A vacuum gauge needs a place for its ratings on the outside of its round plastic case.

- The case has a shallow recess for the part: a cylinder of 37.3 mm radius, 0.3 mm below the surface round it.
- Seen square on, the recess is 54.5 mm wide round the case and 16 mm high along it, with 0.5 mm corners.
- The part must lie wholly inside the recess, below the case's surface, so that hands and neighbouring gauges don't catch its edge.
- The PC-ABS case runs warm, some 30 K above a room of up to 40 °C. The part must stay flat on the curve for years and stand wiping.
- It is put on by hand, so allow for placing errors.
- 3,000 a year, one on each gauge.

Polyester film keeps its size on a warm case and stands wiping, and it bends easily to a 37.3 mm radius. At 0.2 mm thick it lies 0.1 mm below the surface round it, so nothing rubs on its edge.

The recess spans about 94° of the case. The label covers 87°, which is 56.6 mm of film along the curve, and leaves about 2 mm at each end. Along the case it is 15 mm in a 16 mm recess, 0.5 mm free on each side. That is enough for placing by hand, and the narrow even border shows whether it is straight.

The corners have a 1.5 mm radius, since sharp corners are where a label on a curve starts to lift. The blank is a plain rounded rectangle, die cut from self-adhesive film.

The part in CadQuery (millimetres):

```python
"""Rating label."""

import cadquery as cq

BAND_R = 37.6
RECESS_DEPTH = 0.3
LABEL_T = 0.2
RATING_LABEL = (87, 15, 1.5)


def wrap(r, t, length, arc, middle):
    """Sheet that lies round a radius r, over arc degrees about the direction middle."""
    return (
        cq.Workplane("XZ")
        .moveTo(r, 0)
        .rect(t, length, centered=False)
        .revolve(arc, (0, 0, 0), (0, 1, 0))
        .rotate((0, 0, 0), (0, 0, 1), middle - arc / 2)
    )


def label(r, arc, width, corner):
    return (
        wrap(r, LABEL_T, width, arc, 90)
        .edges("%LINE and (not |Z)")
        .fillet(corner)
    )


result = label(BAND_R - RECESS_DEPTH, *RATING_LABEL)
```
